- Wing rib of a drone: passes the air load from both skins to two tube spars.
- Datum: y aft from the leading edge, z up from the flat underside.
- Wing section here: chord 513. Upper face at z 43, 50, 60, 54, 34 and 17 for y 26, 51, 128, 257, 385 and 462; nose edge at z 17. Skins are 1.2 thick.
- Main spar: 40 diameter at y 130, z 27. Rear spar: 16 diameter at y 325, z 16. The rib is threaded on both and bonded.
- Leads pass at y 70 to 95, z 8 to 22, and at y 198 to 258, z 10 to 40.
- A motor nacelle begins 5 outboard of the rib's inboard face.
- Load: 40 N at 4 g.
- The same piece should serve port and starboard: 300 a year.

At 40 N the rib is lightly loaded, so 2 mm plywood is enough, and it leaves 3 mm to the nacelle. Laser cutting gives the outline and all holes in one pass. A flat piece with square edges serves on either wing.

The outline lies 1.3 mm inside the wing's faces, for skin and glue, and follows the smaller of its two sides, so that the taper never lifts the skin. It stops short of the trailing edge, where less than 2.5 mm of room is left.

The spar holes have 0.4 mm of play for threading and glue. Under the main spar 5.5 mm of wood remains.

Three windows lighten the rib: y 42 to 100, 165 to 296 and 345 to 411. The first two also pass the leads. Each keeps a 5 mm rim along the skins and has rounded corners.

The part in CadQuery (millimetres):

```python
"""Inner rib A."""

import math
import cadquery as cq

BOND = 0.1  # glue line
SEAT = 0.4  # play of a tube that is bonded in a laser-cut or printed hole
RIB = 2  # plywood ribs
SKIN = 1.2
LINING = SKIN + BOND  # ribs and fittings begin so far under the outer face
EDGE = 2 * SKIN + BOND  # trailing edges
FLAT_FROM = 0.05  # of the chord
# x, leading edge, chord, heights of crest, flat face, nose and tail edge
ROOT = (215, 0, 530, 62, 0, 18, 0)
JOINT = (746, 0, 476, 56, 0, 16, 0)
# d, y, z
MAIN_SPAR = (40, 130, 27)
REAR_SPAR = (16, 325, 16)
INNER_RIBS = (376, 450, 560)
RIB_RIM = 5
WING_WINDOWS = [(42, 100), (165, 296), (345, 420)]


def between(a, b, x):
    """The row at x on the straight line from row a to row b."""
    f = (x - a[0]) / (b[0] - a[0])
    return [u + (v - u) * f for u, v in zip(a, b)]


def crest(f, u):
    """The point of the curved face at u of the chord: the NACA four-digit thickness form over a flat bottom."""
    _, le, chord, top, _, nose, tail = f
    form = 2.969 * math.sqrt(u) - 1.26 * u - 3.516 * u ** 2 + 2.843 * u ** 3 - 1.036 * u ** 4
    base = nose + (tail + EDGE - nose) * u
    return cq.Vector(le + chord * u, base + (top - base) * form)


def chin(f, wall=0.0):
    """The curve from the flat face up to the nose, a wall further in."""
    _, le, chord, _, low, nose, _ = f
    front, low, flat = le + wall, low + wall, le + chord * FLAT_FROM
    points = [(flat, low), (front + 0.35 * (flat - front), low), (front, low + 0.3 * (nose - low)), (front, nose)]
    return cq.Edge.makeBezier([cq.Vector(*p) for p in points])


def inside(f, u, wall):
    """The point that lies a wall under the crest."""
    t = math.sqrt(u)
    run = (crest(f, (t + 1e-4) ** 2) - crest(f, max(t - 1e-4, 0) ** 2)).normalized()
    inward = cq.Vector(run.y, -run.x) if u else cq.Vector(1, 0)
    return crest(f, u) + inward * wall


def hollow_end(f, wall, least):
    """The part of the chord behind which the room between both walls is lower than least."""
    low = f[4]
    return next(k / 200 for k in range(199, 0, -1) if inside(f, k / 200, wall).y - low - wall >= least)


def rib_outline(f):
    """The room between the shells as arcs and lines in y and z, back to the tail edge."""
    _, le, chord, _, low, _, _ = f
    end = hollow_end(f, LINING, 2.5)
    rear = le + chord * end
    roof = [inside(f, (k / 18) ** 2.8 * end, LINING) for k in range(19)]
    roof[-1] = roof[-1] - (roof[-1] - roof[-2]) * ((roof[-1].x - rear) / (roof[-1].x - roof[-2].x))
    curve = chin(f, LINING)
    nose = [*(curve.positionAt(k / 6) for k in range(6)), roof[0]]

    outline = cq.Workplane("YZ").moveTo(roof[0].x, roof[0].y)
    for k in range(1, 19, 2):
        outline = outline.threePointArc(roof[k].toTuple()[:2], roof[k + 1].toTuple()[:2])
    outline = outline.lineTo(rear, low + LINING).lineTo(nose[0].x, nose[0].y)
    for k in range(1, 7, 2):
        outline = outline.threePointArc(nose[k].toTuple()[:2], nose[k + 1].toTuple()[:2])
    return outline.close()


def rib_windows(f, windows, thickness):
    """For lightness and for the leads; they keep a rim all round."""
    le, chord = f[1:3]
    openings, low = [], LINING + RIB_RIM
    for y0, y1 in windows:
        y0, y1 = max(y0, le + 0.08 * chord), min(y1, le + 0.82 * chord - 2 * RIB_RIM)
        if y1 - y0 > 4 * RIB_RIM:
            high = [inside(f, (y - le) / chord, low).y for y in (y0, y1)]
            openings.append(
                cq.Workplane("YZ")
                .polyline([(y0, low), (y1, low), (y1, high[1]), (y0, high[0])])
                .close()
                .extrude(thickness)
                .edges("|X")
                .fillet(min(8, round(0.4 * (min(high) - low))))
            )
    return openings


def make_inner_rib(x, thickness=RIB, windows=WING_WINDOWS):
    """It stands from X = 0 outboard; f is the smaller of its two sections."""
    f = between(ROOT, JOINT, x + thickness)
    sheet = rib_outline(f)
    for d, y, z in (MAIN_SPAR, REAR_SPAR):
        sheet = sheet.moveTo(y, z).circle((d + SEAT) / 2)
    sheet = sheet.extrude(thickness)
    for window in rib_windows(f, windows, thickness):
        sheet = sheet.cut(window)
    return sheet


result = make_inner_rib(INNER_RIBS[0])
```
